This closes the body of a small vacuum ball valve and is also its upper pipe connection. All distances are from the ball's centre, along the flow.

The brass body is 30 wide and ends at 21.5. It is threaded M20 x 1.5 from 7 outward. Between 17.4 and 20 its bore is a smooth 21, and from there a 20 degree lead-in opens to 22.1 at the end face. An FKM O-ring, 17.5 x 2, must seal in that bore.

A PTFE ball seat, 18.4 across, has its back at 9. It has to be held there firmly, since this sets the squeeze on the ball. On the outside a G1/4 elbow screws in with 10 mm of thread; its shoulder comes at 27. Keep the way through at 8 mm. The valve holds 1 bar against vacuum. 2,000 a year.

The part is turned from 25 mm hexagon bar in C360 brass, which threads cleanly and needs no coating in damp air. The hexagon, from 21.5 to 27, lands on the body's end face. That fixes the inner end at 9, so the seat's squeeze comes from the lathe and not from the fitter's arm.

The M20 thread runs out into a groove with a 17.9 root, and the O-ring lies in it. Between 17.9 and 21 there is 1.55 for a 2 mm cord, a squeeze of about 22%. A collar 20.8 across and 1.5 long behind the groove pushes the ring through the lead-in. In use the air presses the ring away from the collar, toward the thread, and the step in the body's bore at 17.4 holds it.

Outside, the G1/4 thread is 12 deep, 2 more than the elbow uses. It leaves about 2.4 mm of brass under the O-ring groove. An 8 mm bore goes on to the ball. The hexagon's outer corners are chamfered.

CAD program (OpenSCAD, mm):

```openscad
// Valve cap. Its O-ring lies in the thread's relief, ahead of the collar.

$fn = 96;

VALVE_BORE = 8;
VALVE_END = 27;
CAP_FACE = 21.5;
SEAT_BACK = 9;
PORT_FLOOR = 12.5;
PORT_TAP_L = 12;
CAP_D = 20;
CAP_HEX = 25;
CAP_RING_ROOM = [21, 2.6];
RING_LEAD_L = 1.5;
CAP_COLLAR_D = 20.8;
CAP_SHOULDER = CAP_FACE - RING_LEAD_L;
PIPE_PITCH = 1.5;
G14 = 13.157;
G14_CORE = 11.8;
eps = 0.01;

module hexagon(flats) {
    circle(r = flats / 2 / cos(30), $fn = 6);
}

// Section of the groove in which a thread ends; the thread lies below z = shoulder.
module relief(d, pitch, shoulder, wide = 2) {
    r = d / 2;
    deep = 0.7 * pitch;
    polygon([
        [r + eps, shoulder],
        [r - deep, shoulder],
        [r - deep, shoulder - wide],
        [r + eps, shoulder - wide - deep - eps]
    ]);
}

// Section that takes the corners off a hexagon's upper end at 30 degrees.
module corner_chamfer(flats, z) {
    r = flats / 2 - 0.2;
    polygon([
        [r - 1, z + tan(30)],
        [r + 3, z - 3 * tan(30)],
        [r + 3, z + tan(30)]
    ]);
}

// Section of the G1/4 port and the bore behind it.
module valve_port() {
    end = VALVE_END - PORT_TAP_L;
    polygon([
        [0, 0],
        [VALVE_BORE / 2, 0],
        [VALVE_BORE / 2, PORT_FLOOR],
        [G14_CORE / 2, PORT_FLOOR],
        [G14_CORE / 2, end],
        [G14 / 2, end],
        [G14 / 2, VALVE_END + eps],
        [0, VALVE_END + eps]
    ]);
}

// Section of the threaded shank, with its chamfered end, and the collar.
module shank(end_chamfer = 1) {
    difference() {
        union() {
            polygon([
                [0, SEAT_BACK],
                [CAP_D / 2 - end_chamfer, SEAT_BACK],
                [CAP_D / 2, SEAT_BACK + end_chamfer],
                [CAP_D / 2, CAP_FACE + eps],
                [0, CAP_FACE + eps]
            ]);
            translate([0, CAP_SHOULDER])
                square([CAP_COLLAR_D / 2, RING_LEAD_L + eps]);
        }
        relief(CAP_D, PIPE_PITCH, CAP_SHOULDER, CAP_RING_ROOM[1]);
    }
}

module cap() {
    difference() {
        union() {
            difference() {
                translate([0, 0, CAP_FACE])
                    linear_extrude(VALVE_END - CAP_FACE)
                        hexagon(CAP_HEX);
                rotate_extrude()
                    corner_chamfer(CAP_HEX, VALVE_END);
            }
            rotate_extrude()
                shank();
        }
        rotate_extrude()
            valve_port();
    }
}

cap();
```
